One of two levers of a hand-held hole punch; it carries the revolving cutter head and one handle. Datum: pivot axis and the lever's middle plane; x toward the handles, y toward this handle.

- Pivot: 6.85 mm pin. The other lever's plates stand 15.1 mm apart here, and this handle must pass between them at assembly.
- Head: centre (-48.1, -26.7); body 10.1 mm wide, 16 mm collars on both sides.
- Detent leaf on the lower side: M3 screw at (-8.8, -15.2). Its 3 × 0.8 mm tooth reaches the head at (-41.1, -37.0), in line with the screw; a 2 × 0.8 mm tab at (-35.8, -23.5) locates it.
- Stop pin, 3.9 mm, lower side, at (22.7, 7.8); load 860 N.
- Return spring presses inside the handle near (34.5, 20.8).
- Loads: 850 N at the head, 408 N from a palm 110 mm out.
- Damp storage, sweaty hands.
- 100,000 a year.

The head needs a bearing on both sides, and the palm needs a broad, light handle. A channel gives both: its two walls run on past the pivot as flat arms and end in round cheeks.

It is pressed from 2 mm C45 strip, hardened and painted. At 14.5 mm wide it has 0.3 mm of play to each plate of the other lever. That leaves 10.5 mm inside, so the head floats 0.2 mm each way.

The cheek holes are 16.2 mm and bear 850 / (2 × 16 × 2) ≈ 13 MPa. Both walls are pierced after forming, so the holes line up.

The lower wall has the tapped hole, a 4 × 2.4 mm window for the tooth, a 3 × 2.4 mm guide hole for the tab and a 4 mm hole for the stop pin. The window's end backs the tooth.

The handle's back is nearly half-round, with rows of dimples 0.2 mm deep. The upper cheek has a viewing slot and a stamped arrow.

CAD program (CadQuery, mm):

```python
"""Turret lever."""

from math import copysign, cos, radians, sin, tan

import cadquery as cq

SHEET = 2
WIDTH = 14.5
HALF = WIDTH / 2
BACK_R = 7
PIVOT_HOLE = 7
DIMPLE_D, DIMPLE_DEEP, DIMPLE_PITCH = 1, 0.2, 2.8
DIMPLE_ROWS = (-80, -57, -34, 34, 57, 80)  # degrees from the crown
DIMPLE_FROM, DIMPLE_COUNT = 36, 25  # from the far end of the back
TURRET_BACK = [(-66, 20), (20, 20, 30), (57, 35, 110), (123, 41, 55), (150, 54.5)]
TURRET_EDGE = [(-22, -15, 19), (-8.5, 6, 15), (11, 12, 20), (17, 16.5, 4), (20, 26, 0), (20, 60, 0), (142.5, 60, 0),
               (137, 37, 11), (119, 31, 55), (48.5, 22, 115), (0.5, -19.5, 60), (-30, -30.5, 12), (-35.5, -40, 12),
               (-41, -44, 3), (-44.5, -41, 3)]
ARM, ARM_ANGLE, ARM_DEPTH = 55, 209, 68  # pivot to turret centre; depth of the channel before trimming
CHEEK_R, CHEEK_ARC = 14.5, (85, 273)
SIGHT_R, SIGHT_L, SIGHT_W = 12, 8.5, 4  # window on the hub's face
ARROW_R, ARROW_TIP, ARROW_FEATHERS = 11.7, 175, (211, 217, 223, 229)  # it shows the way that the turret turns
BARB, ARROW_LINE, ARROW_DEEP = 1.6, 0.5, 0.08  # so shallow that it leaves the die
BORES = (2, 2.5, 3, 3.5, 4, 4.5)
TUBE_PITCH = 360 / len(BORES)
AIM = 100
CHEEK_HOLE = 16.2
PAWL_ANGLE = 304
PAWL_R = 12.5
PAWL_L = 3
NOTCH_W = 2.5
LEAF_L = 39
TAB_AT = 27
TAB_Y = -8.2
TAB_W = 2
HEEL = LEAF_L + NOTCH_W / 2 - PAWL_L
WINDOW_L, WINDOW_W, WINDOW_R, HEEL_PLAY = 4, 2.4, 0.5, 0.05
GUIDE_L, GUIDE_W = 3, TAB_W + 0.4  # the tab slides even if the punched hole takes some paint
SCREW_D = 3
STOP_R, STOP_ANGLE = 24, 19  # so far out that the closing plate clears it until 4 degrees past the cut
STOP_HOLE = 4
HUB_AT = cq.Vector(ARM * cos(radians(ARM_ANGLE)), ARM * sin(radians(ARM_ANGLE)), 0)
SIGHT = cq.Location(HUB_AT, (0, 0, AIM - 2 * TUBE_PITCH)) * cq.Location((SIGHT_R, 0, 0), (0, 0, 90))
LEAF = cq.Location(HUB_AT, (0, 0, PAWL_ANGLE)) * cq.Location((PAWL_R, LEAF_L, 0), (0, 0, -90))


def polar(length, angle):
    return length * cos(radians(angle)), length * sin(radians(angle))


def rounded(corners):
    """An open line through corners (x, y, radius)."""
    line = cq.Workplane().moveTo(*corners[0][:2])
    for before, (x, y, radius), after in zip(corners, corners[1:], corners[2:]):
        if radius == 0:
            line = line.lineTo(x, y)
            continue
        corner = cq.Vector(x, y, 0)
        back = (cq.Vector(*before[:2]) - corner).normalized()
        ahead = (cq.Vector(*after[:2]) - corner).normalized()
        trim = radius / tan(back.getAngle(ahead) / 2)
        start, end = corner + back * trim, corner + ahead * trim
        line = line.lineTo(start.x, start.y).tangentArcPoint((end.x, end.y), relative=False)
    return line.lineTo(*corners[-1][:2])


def turret_form(inset=0):
    """The turret lever's channel, filled and untrimmed: its outside, or with an inset of one sheet its inside."""
    section = (
        cq.Sketch()
        .push([(-(ARM_DEPTH + inset) / 2, 0)])
        .rect(ARM_DEPTH - inset, 2 * (HALF - inset))
        .reset()
        .vertices(">X")
        .fillet(BACK_R - inset)
    )
    return (
        cq.Workplane("YZ", origin=(*TURRET_BACK[0], 0))
        .placeSketch(section)
        .sweep(rounded(TURRET_BACK).wire())
    )


def dimples():
    """Balls that leave the grip dimples in the handle's back."""
    back = rounded(TURRET_BACK).wire().val()
    length = back.Length()
    ball_r = (DIMPLE_D**2 / 4 + DIMPLE_DEEP**2) / (2 * DIMPLE_DEEP)
    ball = cq.Workplane("YZ").sphere(ball_r, combine=False).val()
    lift = BACK_R + ball_r - DIMPLE_DEEP
    balls = []
    for k in range(DIMPLE_COUNT):
        at = 1 - (DIMPLE_FROM + k * DIMPLE_PITCH) / length
        crown, along = back.positionAt(at), back.tangentAt(at)
        inward = cq.Vector(along.y, -along.x, 0)
        for row in map(radians, DIMPLE_ROWS):
            height = copysign(HALF - BACK_R, row) + lift * sin(row)
            balls.append(ball.translate(crown + inward * (BACK_R - lift * cos(row)) + cq.Vector(0, 0, height)))
    return cq.Compound.makeCompound(balls)


def arrow():
    """The stamp that leaves the arrow in the upper cheek."""
    face = cq.Workplane(origin=(0, 0, HALF))
    inner, outer = ARROW_R - ARROW_LINE / 2, ARROW_R + ARROW_LINE / 2
    tail = ARROW_FEATHERS[-1]
    middle = (ARROW_TIP + tail) / 2
    stamp = (
        face.moveTo(*polar(outer, ARROW_TIP))
        .threePointArc(polar(outer, middle), polar(outer, tail))
        .tangentArcPoint(polar(inner, tail), relative=False)
        .threePointArc(polar(inner, middle), polar(inner, ARROW_TIP))
        .tangentArcPoint(polar(outer, ARROW_TIP), relative=False)
        .close()
        .extrude(ARROW_DEEP, both=True)
    )
    barb = (
        cq.Workplane(origin=(ARROW_R, 0, HALF))
        .polyline([(0, -ARROW_LINE), (BARB, BARB - ARROW_LINE), (BARB, BARB), (0, 0), (-BARB, BARB),
                   (-BARB, BARB - ARROW_LINE)])
        .close()
        .extrude(ARROW_DEEP, both=True)
    )
    for angle in (ARROW_TIP, *ARROW_FEATHERS):
        stamp = stamp.union(barb.rotate((0, 0, 0), (0, 0, 1), angle))
    return stamp.translate(HUB_AT)


def turret_outline():
    top, bottom = ((HUB_AT + cq.Vector(*polar(CHEEK_R, angle))).toTuple()[:2] for angle in CHEEK_ARC)
    return (
        rounded([top, *TURRET_EDGE, bottom])
        .threePointArc((HUB_AT.x - CHEEK_R, HUB_AT.y), top)
        .close()
    )


lever = (
    turret_form()
    .cut(turret_form(SHEET))
    .intersect(turret_outline().extrude(WIDTH, both=True))
    .cut(dimples())
    .cut(arrow())
)

pivot_hole = cq.Workplane().circle(PIVOT_HOLE / 2).extrude(WIDTH, both=True)
cheek_hole = cq.Workplane(origin=HUB_AT.toTuple()).circle(CHEEK_HOLE / 2).extrude(WIDTH, both=True)
sight = cq.Workplane(cq.Plane(SIGHT)).slot2D(SIGHT_L, SIGHT_W).extrude(WIDTH)
lever = lever.cut(pivot_hole).cut(cheek_hole).cut(sight)

window = (
    cq.Workplane(cq.Plane(LEAF))
    .moveTo(HEEL - HEEL_PLAY + WINDOW_L / 2, 0)
    .rect(WINDOW_L, WINDOW_W)
    .extrude(-WIDTH)
    .edges("|Z")
    .fillet(WINDOW_R)
)
guide = (
    cq.Workplane(cq.Plane(LEAF))
    .moveTo(TAB_AT, TAB_Y)
    .rect(GUIDE_L, GUIDE_W)
    .extrude(-WIDTH)
    .edges("|Z")
    .fillet(WINDOW_R)
)
screw_hole = cq.Workplane(cq.Plane(LEAF)).circle(SCREW_D / 2).extrude(-WIDTH)
stop_hole = cq.Workplane().moveTo(*polar(STOP_R, STOP_ANGLE)).circle(STOP_HOLE / 2).extrude(-WIDTH)
lever = lever.cut(window).cut(guide).cut(screw_hole).cut(stop_hole)

result = lever
```
